- Carries a robot's control board and stop button on a table, and takes the pull of the tether.
- Datum: centre of the board's underside, z up.
- Board: 112 × 76 × 1.6 mm, corners R3, holes at x ±52, y ±34 for 2.9 × 6.5 mm tapping screws. Solder joints reach 4 mm below it and must be covered. Plugs and terminals on it are pushed down by hand.
- A supply plug lies on the board at x 36 and sticks out past its −y edge.
- Stop button: 16 mm thread for a thin panel, 20 mm collar, 30 mm head; 34 mm deep with its tabs, plus room for wires to the board. It is struck from above and must not tip the tray.
- Tether: 8.4 mm bundle leaving toward +y near x 18, held by a 2.5 mm cable tie.
- Stick-on feet, 8 mm across.
- Dry room; three a year.

A bought box would still need a panel for the button and an anchor for the tether, so I print all three in one PLA tray, floor down.

The board rests on four bosses, 5 mm above the floor, which clears its solder joints. Four thin props hold it up round the plugs and terminals, where hands push. The rim ends 0.3 mm below the board's top, so the supply plug passes over it.

The button gets a hood at the −y side, open toward the board for its wires. The panel is 2 mm thick with a 16.2 mm hole, its top at z 38. That leaves 9 mm below the tabs. The button's middle lies at y −56, outside the board's corners, so a push would tip a plain tray. The hood's floor runs on to y −72.5, with room for a foot beyond the button's middle.

At the other side a saddle carries the tether. The tie passes under its 3 mm bar, so a pull goes into the tray and not into the terminals.

The part in CadQuery (millimetres):

```python
"""Board tray. Shuts in the board's underside, anchors the tether and carries the stop button."""

import cadquery as cq

LEAD_IN = 0.4
FIT = 0.3  # from the rim up to the board's top, and the width of each hole's countersink
TIE_W = 2.5
SADDLE_AT, SADDLE_W, SADDLE_END, SADDLE_TOP, SADDLE_BAR = (18, 62), 8, 6, 0.8, 3
BOARD_L, BOARD_W, BOARD_T, BOARD_R = 112, 76, 1.6, 3
BOARD_HOLES = [(x, y) for x in (-52, 52) for y in (-34, 34)]
TRAY_WALL, TRAY_PLAY, STANDOFF = 2, 0.5, 5
TRAY_BOSS_D, TRAY_PROPS = 7, [(-12, 24), (0, -16), (26, 35), (22, -34)]
BOARD_PILOT_D = 2.3
STOP_AT, HOOD_W, HOOD_TOP = (0, -56), 34, 38
STOP_HOLE_D = 16.2
ON_Z = (True, True, False)

long, wide, bottom = BOARD_L + 2 * TRAY_PLAY, BOARD_W + 2 * TRAY_PLAY, -STANDOFF - TRAY_WALL
hood_l = 2 * (-STOP_AT[1] - wide / 2 - TRAY_WALL / 2)

pocket = (
    cq.Workplane("XY", origin=(0, 0, -STANDOFF))
    .rect(long, wide)
    .extrude(2 * STANDOFF)
    .edges("|Z")
    .fillet(BOARD_R + TRAY_PLAY)
)
tray = (
    cq.Workplane("XY", origin=(0, 0, bottom))
    .rect(long + 2 * TRAY_WALL, wide + 2 * TRAY_WALL)
    .extrude(BOARD_T - FIT - bottom)
    .edges("|Z")
    .fillet(BOARD_R + TRAY_PLAY + TRAY_WALL)
    .cut(pocket)
    .faces(">Z")
    .wires(cq.selectors.LengthNthSelector(0))
    .edges()
    .chamfer(LEAD_IN)
)

floor = cq.Workplane("XY", origin=(0, 0, -STANDOFF))
tray = (
    tray.union(floor.pushPoints(BOARD_HOLES).circle(TRAY_BOSS_D / 2).extrude(STANDOFF))
    .copyWorkplane(cq.Workplane("XY"))
    .pushPoints(BOARD_HOLES)
    .cskHole(BOARD_PILOT_D, BOARD_PILOT_D + 2 * FIT, 90, depth=STANDOFF + 1)
)
props = cq.Workplane("XY", origin=(0, 0, -STANDOFF)).pushPoints(TRAY_PROPS).circle(TRAY_WALL).extrude(STANDOFF)
tray = tray.union(props)  # under the plugs and terminals

hood = (  # open toward the board
    cq.Workplane("XY", origin=(*STOP_AT, bottom))
    .rect(HOOD_W, hood_l)
    .extrude(HOOD_TOP - bottom)
    .edges("|Z and <Y")
    .fillet(BOARD_R)
)
hollow = cq.Workplane("XY", origin=(STOP_AT[0], STOP_AT[1] + TRAY_WALL, -STANDOFF)).box(
    HOOD_W - 2 * TRAY_WALL, hood_l, HOOD_TOP - TRAY_WALL + STANDOFF, centered=ON_Z
)
# the rim runs on across the hood's mouth
rim = cq.Workplane("XY", origin=(STOP_AT[0], -(wide + TRAY_WALL) / 2, bottom)).box(
    HOOD_W, TRAY_WALL, BOARD_T - FIT - LEAD_IN - bottom, centered=ON_Z
)
tray = (
    tray.union(hood)
    .cut(hollow)
    .union(rim)
    .copyWorkplane(cq.Workplane("XY", origin=(*STOP_AT, HOOD_TOP)))
    .pushPoints([(0, 0)])
    .cskHole(STOP_HOLE_D, STOP_HOLE_D + 2 * FIT, 90, depth=TRAY_WALL)
)

tongue = (
    cq.Workplane("XY", origin=(SADDLE_AT[0], wide / 2, bottom))
    .box(3 * SADDLE_W, SADDLE_AT[1] + SADDLE_END + TRAY_WALL - wide / 2, TRAY_WALL, centered=(True, False, False))
    .edges("|Z and >Y")
    .fillet(BOARD_R)
)
# the saddle runs out from the rim
saddle = cq.Workplane("XY", origin=(SADDLE_AT[0], (wide + TRAY_WALL) / 2, -STANDOFF)).box(
    SADDLE_W,
    SADDLE_AT[1] + SADDLE_END - (wide + TRAY_WALL) / 2,
    SADDLE_TOP + STANDOFF,
    centered=(True, False, False),
)
# the tie passes under it
tie = cq.Workplane("XY", origin=(*SADDLE_AT, -STANDOFF)).box(
    SADDLE_W, TIE_W + 1, SADDLE_TOP - SADDLE_BAR + STANDOFF, centered=ON_Z
)

result = tray.union(tongue).union(saddle).cut(tie)
```
